A motor's magnets sit on four identical carriers, end to end on the shaft; this is one of them. 12,000 a year.

- Shaft seat: 40 mm, js5, steel. No key is wanted, because it would unbalance the rotor.
- The four together are 203.2 mm long. A balance ring lies against each end of the row; its face toward the carriers has a recess 54 mm across and 1.5 mm deep.
- Each carries two rows of eight arc magnets, 4 mm thick and 25.2 mm long, with an inner radius of 28.6 mm. They are glued on a 0.1 mm line, with 3 mm between neighbours round the rim.
- Every carrier must be turned 3.75 degrees from the last, to cancel cogging, and assembly must need no fixture for that angle.
- It conducts the magnets' flux.
- Torque is 20 Nm at peak; the rotor reaches 3,800 rpm.

Four equal pieces with small details on both ends and a toothed outline suit pressing and sintering: the die gives every feature except the bore. Sintered steel also carries the flux.

The hub is 57 mm across and 50.8 mm long. Eight low ribs, 1.5 mm high and 2.7 mm wide, fit the 3 mm gaps and space the magnets while the glue sets.

Two opposed pips on one end, 1.2 mm high, enter dimples in the next hub. The dimples are offset by 3.75 degrees from the pips, so the angle builds itself up as the hubs go on. Being opposed, they leave no unbalance. Those of the last hub stand free in the balance ring's recess, with 0.3 mm to spare in depth.

The bore is turned to 39.96 mm after sintering. The 0.04 mm shrink fit gives about 36 MPa; with 0.1 friction that holds about 450 Nm against 20, at roughly 100 MPa of hoop stress, so no key is needed.

CAD program (CadQuery, mm):

```python
"""Rotor hub."""

import math
import cadquery as cq

LEAD_IN = 0.5
SLOTS = 12
POLES, RINGS, RING_L = 8, 4, 50.8
SKEW = 360 / math.lcm(SLOTS, POLES) / RINGS  # from ring to ring: the cogging torques of the four cancel
HUB_D = 57
MAGNET_GAP = 3
HUB_RIB_H = 1.5
PIP_D, PIP_H, PIP_PLAY, PIP_DRAFT = 4, 1.2, 0.15, 10
HUB_SHRINK = 0.04  # holds 450 Nm a hub at 100 MPa of hoop stress
CORE_D = 40


def hub_body():
    """Low ribs space the magnets."""
    rib = (
        cq.Workplane("XY")
        .box(2 * HUB_RIB_H, MAGNET_GAP - 0.3, RING_L, centered=(True, True, False))
        .edges("|Z")
        .fillet(0.5)
    )
    ribs = cq.Workplane("XY").polarArray(HUB_D / 2, 180 / POLES, 360, POLES).eachpoint(rib.val())
    return cq.Workplane("XY").circle(HUB_D / 2).extrude(RING_L).union(ribs)


def hub_blank():
    """As pressed. Two opposed pips behind enter the dimples of the next hub, and set it on by the skew angle."""
    radius, dimple, depth, slope = (HUB_D + CORE_D) / 4, (PIP_D + PIP_PLAY) / 2, PIP_H + 0.3, math.tan(math.radians(PIP_DRAFT))
    down = cq.Vector(0, 0, -1)
    pip = cq.Solid.makeCone(PIP_D / 2, PIP_D / 2 - PIP_H * slope, PIP_H, cq.Vector(0, 0, 0), down)
    hollow = cq.Solid.makeCone(dimple, dimple - depth * slope, depth, cq.Vector(0, 0, RING_L), down)
    pips = cq.Workplane("XY").polarArray(radius, 0, 360, 2).eachpoint(pip)
    dimples = cq.Workplane("XY").polarArray(radius, -SKEW, 360, 2).eachpoint(hollow)
    return hub_body().union(pips).cut(dimples)


def chamfered_bore(diameter, length):
    r = diameter / 2
    return (
        cq.Workplane("XZ")
        .polyline([(0, 0), (r + LEAD_IN, 0), (r, LEAD_IN), (r, length - LEAD_IN), (r + LEAD_IN, length), (0, length)])
        .close()
        .revolve(360, (0, 0, 0), (0, 1, 0))
    )


result = hub_blank().cut(chamfered_bore(CORE_D - HUB_SHRINK, RING_L))
```
